Two identical stainless vacuum flanges close face to face, and this part makes the joint between them leak-tight. It is replaced at every opening.

Measured from the joint axis and each flange face:
- Recess: 21.4 mm diameter, floor 1.2 mm deep.
- Circular knife edge: tip on 18.3 mm diameter, 0.65 mm deep; outer flank at 20° to the face, running down to the floor.
- Port: 16 mm diameter; at most 5% of its area may be covered.
- Clamping: 22.5 kN in total, until the flange faces meet.

Ultra-high vacuum lies inside and air outside. The joint is baked at 450 °C and cooled to −196 °C.

Gloved fitters must be able to drop the part in either way up, pinch it across the diameter with 50 N without bending it, and lift it out without levering near the knife edges. It must meet both tips wherever it rests in the recess. Quantity: 100,000 a year.

Closed, the knife tips are 1.3 mm apart and the floors 2.4 mm. A flat ring 2.0 mm thick lets each knife sink 0.35 mm and still leaves room for displaced copper.

Oxygen-free copper survives the bake, stays clean in vacuum and expands like the steel. Quarter-hard temper takes the 50 N pinch at about 92 MPa; annealed copper, which yields at about 70 MPa, would take a slight set.

The 20.68 mm outside diameter leaves 0.36 mm a side, so the ring drops in and, if centred, should not swell onto the wall. The cost is an unbacked rim that may relax in a bake, so the joint needs leak-testing afterwards. With the 16.3 mm bore, a ring lying against the wall still offers the tip 0.54 mm of flat inside and 0.73 mm outside, and covers just over 1% of the port.

At this volume it is punched from rolled strip, whose smooth faces become the sealing faces. Tumbling removes the burrs and rounds the edges to 0.1 mm, small enough to spare the flats.

The model, in CadQuery:

```python
"""Gasket. Z is the joint axis; Z = 0 is the ring's lower face, 1.0 mm below the plane where the flange faces meet."""

import cadquery as cq

OUTSIDE_D = 20.68
BORE_D = 16.3  # clears the 16 mm port when the ring is centred
THICKNESS = 2.0  # rolled strip; each knife edge is 0.35 in when the flanges meet
EDGE_R = 0.1  # tumbled edges

result = (
    cq.Workplane("XY")
    .circle(OUTSIDE_D / 2)
    .circle(BORE_D / 2)
    .extrude(THICKNESS)
    .edges("%CIRCLE")
    .fillet(EDGE_R)
)
```
